- Carries the fixed ring of a wrist bearing and the fixed gear of its reducer, on one axis. z counts forward from the front face of an 8 mm bracket plate.
- Bracket: 33 mm bore. Behind it a motor block with the same bore must be centred too; 2 mm of depth is free there.
- Bearing: seats at z 4 on a 26 mm bore, 1.7 mm deep. Its outer ring turns, from 46 mm diameter outward, with its rear face at z 4 too. Six M2.5 screws on a 40 mm circle come from behind the bracket into its ring.
- Gear ring: 30 mm outside, 4 mm thick, front face at z −3, six M2 × 8 screws from behind on 25.5 mm. A 20.2 mm cup passes forward through the middle.
- These seats must agree within about 0.01 mm.
- Loads: 3.3 N m of torque, about 1.5 N m of tilt.
- Grease inside. 300 a year.

Concentric seats decide the process. The piece is a stepped ring, turned from 6061-T6, with 0.01 mm of play on both spigots.

From the rear, a 33 mm spigot fills the bracket and stands out 1.5 mm to centre the motor block. A 46 mm collar, 4 mm thick, rests on the bracket's front and carries the bearing, its 0.3 mm chamfer clear of the turning ring; a 26 mm pilot, 1.5 mm high, centres the bearing's ring. The M2.5 screws pass through the collar and clamp bracket, housing and bearing together, so the housing needs no screws of its own there.

Inside, a 30 mm bore takes the gear ring down to a shoulder at z −3. Beyond it 21.6 mm leaves the cup 0.7 mm all round.

The M2 threads are 5 mm deep, and their drill ends at z 2.8, before the pilot begins. Each screw sees only 3.3 / (6 × 0.01275) = 43 N.

The model, in build123d:

```python
"""Roll housing."""

import math
from build123d import *

DOWN = (Align.CENTER, Align.CENTER, Align.MAX)
CUT = Mode.SUBTRACT
FLIP = Rot(0, 180, 0)
LEAD = 0.3  # lead-in chamfer of seats and spigots
PITCH = {2: 0.4, 2.5: 0.45, 3: 0.5, 4: 0.7, 5: 0.8, 6: 1, 8: 1.25}
CLEAR = {2: 2.4, 2.5: 2.9, 3: 3.4, 4: 4.5, 5: 5.5, 6: 6.6, 8: 9}
WASHER = {4: (4.3, 9, 0.8), 5: (5.3, 10, 1), 8: (8.4, 16, 1.6)}  # ISO 7089: bore, outside, thickness
BASE_HEIGHT = 250  # above the bench plate
LINK1_L, LINK2_L = 230, 180
LINK1_Z, LINK1_T = 90, 20
ROLL_Z = 40
HOME = 180  # the straight arm points away from the J1 motor
POSE_J1, POSE_J2, POSE_J3 = -64, 118, -53.5
FINE_PLAY = 0.01
TIE_TAP = 4
TIE_SCREW_L = 10
TOP_L = 78
DROP_T = 8


class ROLL:
    """Roll drive; z counts forward from the drop plate's front face."""
    table_d, neck, neck_d, bearing_h = 60, 4, 46, 12
    bore, pilot_d, pilot_h, groove, ring_step, ring_to = 23, 26, 1.5, 0, 2, bearing_h
    race_d, race_at, roller = 45.5, 5, 2
    case_pcd, case_screw, case_screw_l, case_sink = 40, 2.5, 12, 3.2
    out_pcd, out_screw, out_screw_l, out_depth, out_sink = 54, 2.5, 8, 6.5, 2.7
    dowel, dowel_l, dowel_in = 3, 6, 3.5
    spigot_d, spigot_out, cup_room, spline_seat, ratio = 33, 1.5, 21.6, -3, 50
    flange_t, adapter_t, plate_t, pad_t, pad = 6, 5, 5, 5, 40
    hub_d, flange_pilot_h = 21, 1.5
    rim_r, rim_angle, rim_screw, rim_screw_l, rim_sink = 26.5, 17, 2.5, 6, 2.7
    centre_d, centre_h, adapter_bore, seam = 45, 2.5, 12, 0.2
    block, block_l, block_r, block_pitch, block_screw_l, block_sink, block_window, window_at = 40, 20, 4, 32, 20, 5.5, (7, 26, 4), -17
    coupling_d, coupling_at, coupling_l, set_screw, set_screw_at, flat, flat_l = 10.5, -24, 13.9, 2.5, -18.5, 0.3, 3
    ball, ball_at, coupling_room, key_way, motor_play = 688, -16, 13.5, 3, 0.2


ROLL.flange_at = ROLL.neck + ROLL.bearing_h
ROLL.adapter_at = ROLL.flange_at + ROLL.flange_t
ROLL.plate_at = ROLL.adapter_at + ROLL.adapter_t
ROLL.motor_at = -DROP_T - ROLL.block_l
ROLL.case_seat = ROLL.flange_at + DROP_T - ROLL.case_sink
ISO_BOSS_H = 3
ROLL.tool_at = ROLL.adapter_at + ISO_BOSS_H
ROLL.centre_at = ROLL.plate_at + ROLL.centre_h


class WAVE:
    """Strain wave component set, size 8."""
    od, width, pcd, screw, length, pitch_d = 30, 4, 25.5, 2, 22.1, 20.32
    boss, boss_t, bore, boss_pcd, hub_out, hub, shaft = 12.5, 1.7, 5, 9, 3.1, 8.3, 3


WAVE.cup = WAVE.length - WAVE.width - WAVE.hub_out
BENCH_T = 10


class BASE_CLIP:
    """Rubber-lined steel P-clip 15 on a spacer on the mounting plate, inside the side window; its four cables need 15.5."""
    d, wide, band, liner, bend, hole, reach, end = 15, 12, 0.8, 1.5, 1.5, 5.3, 14.5, 20.5
    liner_w, liner_run, liner_arc = 14.4, 6.7, 293
    at, turn, screw, screw_l, spacer = (4, -46), 180, 5, 20, (5.3, 10, 10)


class LINK_CLIP:
    """Nylon P-clip 7 on link 1, for the J2 motor's cable of 7.5."""
    d, wide, band, liner, bend, hole, reach, end = 7, 10, 1.2, 0, 1, 4.4, 11.5, 16.5
    at, turn, screw, screw_l = (70, 30), -90, TIE_TAP, TIE_SCREW_L


for C in (BASE_CLIP, LINK_CLIP):
    C.axis_z, C.legs_h = C.d / 2 + C.liner + C.band, 2 * C.band + 0.2
    C.screw_at = (C.at[0] + C.reach * round(math.cos(math.radians(C.turn))), C.at[1] + C.reach * round(math.sin(math.radians(C.turn))))


def ring_of(pcd, count, start=0):
    return [(pcd / 2 * math.cos(math.radians(start + k * 360 / count)), pcd / 2 * math.sin(math.radians(start + k * 360 / count))) for k in range(count)]


def from_below(spots, z):
    return [Pos(x, y, z) * Rot(180, 0, 0) for x, y in spots]


def drill(places, d, depth):
    with Locations(*places):
        Cylinder(d / 2, depth, align=DOWN, mode=CUT)


def core_depth(m, depth):
    return depth + 2 * PITCH[m]


def tap(places, m, depth):
    """Blind thread, with the tap drill two pitches deeper."""
    drill(places, m, depth)
    drill(places, m - PITCH[m], core_depth(m, depth))


def turn(points, mode=Mode.ADD, x=0, z=0):
    """Revolves (radius, height) points about an upright axis through x."""
    with BuildSketch(Plane.XZ) as section:
        with BuildLine():
            Polyline(*[(x + r, z + h) for r, h in points], close=True)
        make_face()
    revolve(section.sketch, Axis((x, 0, 0), (0, 0, 1)), mode=mode)


ROLL_SCREWS = ring_of(ROLL.case_pcd, 6)
SPLINE_SCREWS = ring_of(WAVE.pcd, 6, 30)
SPLINE_THREAD = 5


def housing_outside():
    spigot, pilot, rear, front = (ROLL.spigot_d - FINE_PLAY) / 2, (ROLL.pilot_d - FINE_PLAY) / 2, -DROP_T - ROLL.spigot_out, ROLL.neck + ROLL.pilot_h
    neck = ROLL.neck_d / 2
    return [(spigot - LEAD, rear), (spigot, rear + LEAD), (spigot, 0), (neck, 0), (neck, ROLL.neck - LEAD), (neck - LEAD, ROLL.neck), (pilot, ROLL.neck), (pilot, front - LEAD), (pilot - LEAD, front)]


def housing_inside():
    rear = -DROP_T - ROLL.spigot_out
    return [(WAVE.od / 2 + LEAD, rear), (WAVE.od / 2, rear + LEAD), (WAVE.od / 2, ROLL.spline_seat), (ROLL.cup_room / 2, ROLL.spline_seat), (ROLL.cup_room / 2, ROLL.neck + ROLL.pilot_h)]


def frame(origin, x_dir, z_dir):
    return Plane(origin, x_dir=x_dir, z_dir=z_dir).location


BASE = Pos(0, 0, BENCH_T + BASE_HEIGHT)
LINK1 = BASE * Rot(0, 0, HOME + POSE_J1)
LINK2 = LINK1 * Pos(LINK1_L, 0, 0) * Rot(0, 0, POSE_J2)
WRIST = LINK2 * Pos(LINK2_L, 0, 0) * Rot(0, 0, POSE_J3)
TOOL = WRIST * frame((TOP_L + DROP_T, 0, ROLL_Z), (0, 1, 0), (1, 0, 0))
ROLL.rotor_place = TOOL * Pos(0, 0, ROLL.motor_at)
ROLL.motor_place = ROLL.rotor_place * Rot(0, 0, 180)
ROLL.ball_place = TOOL * Pos(0, 0, ROLL.ball_at)
ROLL.table = TOOL * Pos(0, 0, ROLL.flange_at)
WAVE.place = TOOL * Pos(0, 0, ROLL.spline_seat) * FLIP
WAVE.generator = WAVE.place * Rot(0, 0, 180)
for C, face in ((BASE_CLIP, BASE * Pos(0, 0, BASE_CLIP.spacer[2])), (LINK_CLIP, LINK1 * Pos(0, 0, LINK1_Z + LINK1_T))):
    C.place = face * Pos(*C.at) * Rot(0, 0, C.turn)
    C.washer_place = C.place * Pos(C.reach, 0, C.legs_h)
    C.screw_place = C.washer_place * Pos(0, 0, WASHER[C.screw][2])

with BuildPart() as housing:
    turn(housing_outside() + housing_inside()[::-1])
    drill(from_below(ROLL_SCREWS, 0), CLEAR[ROLL.case_screw], ROLL.neck)
    tap(from_below(SPLINE_SCREWS, ROLL.spline_seat), WAVE.screw, SPLINE_THREAD)

result = housing.part
```
